Four steel arms carry a cable tray behind a 200 mm square tube, and each needs a base against the tube's back. From the tube's mid-height, the arm is a 40 mm wide, 10 mm thick flat bar whose top lies 100 mm up; a 40 mm square brace meets the base 79 mm down, rising outward at 30°. The tube offers four M8 threads, 35 mm to each side and 60 mm up and down. Someone may pull the tray with 250 N, 242 mm above mid-height, while 80 N of weight hangs 156 mm behind the tube. Each arm must shift by 0.8 mm in any direction to line up with a straight tray. Quantity: 600 a year.

Arm and brace are plain steel sections, so the base is S235 plate that they can be welded to, laser-cut with its holes.

The height follows from the welds. The bar's top is 100 mm above the middle, and the brace's mitred end reaches 79 + 23 = 102 mm below it. A plate 220 mm high leaves 10 mm above the bar and 8 mm under the brace for a fillet. The width of 106 mm takes the screws at 35 mm each side with metal around them, and their heads clear the brace by 8.5 mm.

The load tips the base with about 73 N m, which is only some 0.3 kN on each upper screw, so strength is no issue in 10 mm plate. The holes are 10 mm for M8 screws, which gives 1 mm of shift each way for lining up the tray.

The part in CadQuery (millimetres):

```python
"""Arm foot."""

import cadquery as cq

FOOT_W, FOOT_H, FOOT_T = 106, 220, 10  # it stands 10 over the beam
FOOT_HOLES, FOOT_HOLE = (70, 120), 10

result = (
    cq.Workplane("XY")
    .box(FOOT_W, FOOT_H, FOOT_T, centered=(True, True, False))
    .edges("|Z")
    .fillet(3)
    .faces(">Z")
    .workplane(origin=(0, 0, FOOT_T))
    .rarray(*FOOT_HOLES, 2, 2)
    .hole(FOOT_HOLE)
)
```
